The inner end of a drone's removable wing needs a rib that slides onto the body's joining tube, and holds the wing's own dowel, hose coupling and electrical plug, which mate with the body. With the centre of a 30 mm square joining tube as datum, on the chord line, an 8 mm steel dowel against twist lies 241 mm forward, a 12 mm hose coupling 211 forward, and a 24 × 9 mm electrical plug 149 aft. The leading edge is 351 forward and the trailing edge 469 aft; the section is symmetric and 7% thick, between skins bonded to the rib, with resin filling the first 11 mm of the nose. In an 8 g pull the wing lifts with 500 N, 310 mm further out; the tube also bears in a rib 215 mm out. Needed: 240 a year, for outdoor use.

Taken about the outer rib, the lift presses this one on the tube with 500 N × 95 / 215 = 221 N. On 30 × 6 mm that is 1.2 MPa, so 6 mm plywood is ample. The openings are what the rib is about, and a laser cuts them all in one pass, so tube, dowel, coupling and plug keep their spacing on every wing.

- The tube's hole is 30.3 mm square. The rib is about 53 mm deep there, which leaves over 11 above and below.
- Dowel and coupling are bonded in, with 0.1 mm of glue round them; the left wing has no pitot hose, so its coupling hole stays empty.
- The plug's opening has 0.3 mm of play in all.
- Three slots with round ends lighten the rib between and behind the fittings. At least 12 mm of wood stays beside the plug.

The rib starts 13 mm behind the leading edge, clear of the resin, and ends 45 mm before the trailing edge, where the wing gets thin.

The part in FreeCAD (millimetres):

```python
"""Root rib, drawn flat. x runs aft from the aircraft's nose, so the joining tube's centre lies at x = 1611; the sketch's y is up from the chord line.
In the wing's sizes and functions, y is the distance out from the aircraft's middle."""

import math
import FreeCAD as App
import Part
from FreeCAD import Vector

HALF_SPAN = 1100
TRAIL_X = 2080
ROOT_Y = 364
LEAD_ROWS = [  # y, x of the leading edge
    (0, 880), (100, 930), (140, 970), (180, 1032), (233, 1112), (300, 1191), (375, 1264), (460, 1327), (700, 1498), (980, 1699),
    (1040, 1746), (1075, 1785), (HALF_SPAN, 1832)]
THICKNESS, TIP_ROUND = 0.07, 35  # symmetric section
BOND = 0.18
GLUE = 0.1
PLAY = 0.3
BEAD = 11
PLY_MID = 6
SPAR_X = 1590
RIB_Y = {"root": ROOT_Y + BOND}
JOINER = 30
JOINER_X = SPAR_X + PLY_MID + JOINER / 2
DOWEL_X, PLUG_X, PLUG = 1370, 1760, (24, 9)
DOWEL_D = 8
HOSE_X, COUPLING_D = {"root": 1400}, 12


def curve(rows, at):
    """The values at one station, on curves that pass through the rows and never overshoot them."""
    k = min(max(sum(r[0] <= at for r in rows) - 1, 0), len(rows) - 2)
    step = rows[k + 1][0] - rows[k][0]
    t, out = (at - rows[k][0]) / step, []
    for i in range(1, len(rows[0])):
        before, rate, after = ((rows[j + 1][i] - rows[j][i]) / (rows[j + 1][0] - rows[j][0]) for j in (max(k - 1, 0), k, min(k + 1, len(rows) - 2)))
        p, q = (2 * rate * r / (rate + r) if rate * r > 0 else 0 for r in (before, after))
        out.append((1 + 2 * t) * (1 - t) ** 2 * rows[k][i] + t * t * (3 - 2 * t) * rows[k + 1][i] + t * (1 - t) * step * ((1 - t) * p - t * q))
    return out


def lead_x(y):
    return curve(LEAD_ROWS, abs(y))[0]


def naca(f):
    """Half thickness of the symmetric four-digit section, as a share of the chord."""
    return 5 * THICKNESS * (0.2969 * math.sqrt(max(f, 0)) - 0.126 * f - 0.3516 * f**2 + 0.2843 * f**3 - 0.1036 * f**4)


def wing_room(x, y):
    """Height of the inside of the outer wing's skin."""
    lead, tip = lead_x(y) + 2, (max(abs(y) - HALF_SPAN + TIP_ROUND, 0) / TIP_ROUND) ** 2.5
    return (TRAIL_X - lead) * naca((x - lead) / (TRAIL_X - lead)) * (1 - 0.9 * tip) - 0.3 - 0.5 * tip


def spline(points):
    bspline = Part.BSplineCurve()
    bspline.interpolate(Points=points, Parameters=[float(k) for k in range(len(points))])
    return bspline.toShape()


def band(outer, inner):
    """A closed wire of two curves that run the same way."""
    return Part.Wire([spline(outer), Part.makeLine(outer[-1], inner[-1]), spline(inner[::-1]), Part.makeLine(inner[0], outer[0])])


def web_face(start, end, height, count=25):
    """A rib or spar from start to end. It reaches height(station) above the chord plane, and as far below it."""
    stations = [start + (end - start) * t * (0.15 + 0.85 * t) for t in (k / (count - 1) for k in range(count))]
    return Part.Face(band([Vector(s, height(s) - GLUE, 0) for s in stations], [Vector(s, GLUE - height(s), 0) for s in stations]))


def rib_face(name, thick, end):
    y = RIB_Y[name] + thick
    return web_face(lead_x(y) + BEAD + 2, end, lambda x: wing_room(x, y))


def rect_hole(x, length, width):
    return Part.makeBox(length, width, PLY_MID, Vector(x - length / 2, -width / 2, 0))


def round_hole(x, radius):
    return Part.makeCylinder(radius, PLY_MID, Vector(x, 0, 0))


def slot_hole(x, length, width):
    r = width / 2
    a, b = x - length / 2 + r, x + length / 2 - r
    wire = Part.Wire([
        Part.makeLine(Vector(a, -r, 0), Vector(b, -r, 0)),
        Part.Arc(Vector(b, -r, 0), Vector(b + r, 0, 0), Vector(b, r, 0)).toShape(),
        Part.makeLine(Vector(b, r, 0), Vector(a, r, 0)),
        Part.Arc(Vector(a, r, 0), Vector(a - r, 0, 0), Vector(a, -r, 0)).toShape()])
    return Part.Face(wire).extrude(Vector(0, 0, PLY_MID))


def joiner_hole():
    return rect_hole(JOINER_X, JOINER + PLAY, JOINER + PLAY)


def root_holes(dowel):
    return [
        joiner_hole(),
        round_hole(DOWEL_X, dowel / 2),
        round_hole(HOSE_X["root"], COUPLING_D / 2 + GLUE),
        rect_hole(PLUG_X, PLUG[0] + PLAY, PLUG[1] + PLAY),
        slot_hole(1545, 60, 28)]


part = rib_face("root", PLY_MID, TRAIL_X - 45).extrude(Vector(0, 0, PLY_MID))
holes = root_holes(DOWEL_D + 2 * GLUE)
holes += [slot_hole(x, 90, 22) for x in (1690, 1830)]

result = part.cut(holes)
Part.show(result)
```
